- Holds a swinging arm down on a floor plate inside a camera pan head, yet leaves it free to swing by a fraction of a degree.
- Two per head, 3,000 a year.
- Datum: plate's top face, on the axis of an M4 screw that comes up through the plate.
- Screw tip: 4 mm above the plate at one place, 5.5 mm at the other.
- Arm: greased aluminium foot, 2.5 mm thick. At one place it surrounds the axis with an 8 mm hole inside a 12 mm recess; at the other its edge passes 3.9 mm from the axis.
- The arm may lift by 0.1 mm at most.
- Pull: allow 200 N upward, when someone wrenches the head by hand.
- Clear height: 6.5 mm.
- The screw is tightened from below, so this part must be held from above.

If the screw clamped the foot, the arm couldn't swing. So the keeper is a shouldered nut: its 7 mm shank is drawn tight onto the plate, and its head stops 2.55 mm up, 0.05 mm above the foot. On this part the gap depends on one length, so foot face and head underside are turned in the same set-up.

The 11 mm head fits the 12 mm recess, and its flat underside laps 1.3 mm over the foot where the edge is open. The shank has 0.5 mm all round in the 8 mm hole.

The M4 thread runs through the full 5 mm, so the screw that reaches only 4 mm up still engages over some 3.6 mm. At 200 N that screw sees 200/8.8 = 23 MPa. The other sees more, because at the open edge the foot lifts the head on one side only. With the pull at the rim of the flat underside, 5.2 mm out, the keeper tips about the far edge of the shank's face, 3.2 mm out: 200 × (5.2 + 3.2)/3.2 = 525 N, or 60 MPa, which is still little for a steel screw.

Brass turns easily and slides on greased aluminium without galling. A slot across the head, 1.5 mm wide and 0.75 mm deep, holds it still while the screw is tightened. The longer-reaching screw ends 1.25 mm above the slot's floor and would push a plain blade out, so the driver needs a forked blade, with a gap of at least 4.5 mm between its prongs and 1.5 mm deep.

The model, in CadQuery:

```python
"""Carrier keeper. A shouldered M4 nut: its shank is drawn tight to the plate, and its head stands just clear above the carrier."""

import cadquery as cq

LEAD_IN = 0.3
M4 = 4
TOE_T = 2.5
KEEPER_D = 7
KEEPER_HEAD = 11
KEEPER_H = 5
KEEPER_PLAY = 0.05
KEEPER_SLOT = 1.5


def turned(*points):
    """A solid turned about z from its half section (diameter, z)."""
    return (
        cq.Workplane("XZ")
        .polyline([(d / 2, z) for d, z in points])
        .close()
        .revolve(360, (0, 0, 0), (0, 1, 0))
    )


def keeper_section():
    c, head = LEAD_IN, TOE_T + KEEPER_PLAY
    return [(KEEPER_D - 2 * c, 0), (KEEPER_D, c), (KEEPER_D, head), (KEEPER_HEAD - 2 * c, head), (KEEPER_HEAD, head + c), (KEEPER_HEAD, KEEPER_H)]


slot = (
    cq.Workplane("XY", origin=(0, 0, KEEPER_H - KEEPER_SLOT / 2))
    .box(KEEPER_SLOT, 2 * KEEPER_HEAD, KEEPER_SLOT / 2, centered=(True, True, False))
)
keeper = turned((M4, 0), *keeper_section(), (M4, KEEPER_H)).cut(slot)

result = keeper
```
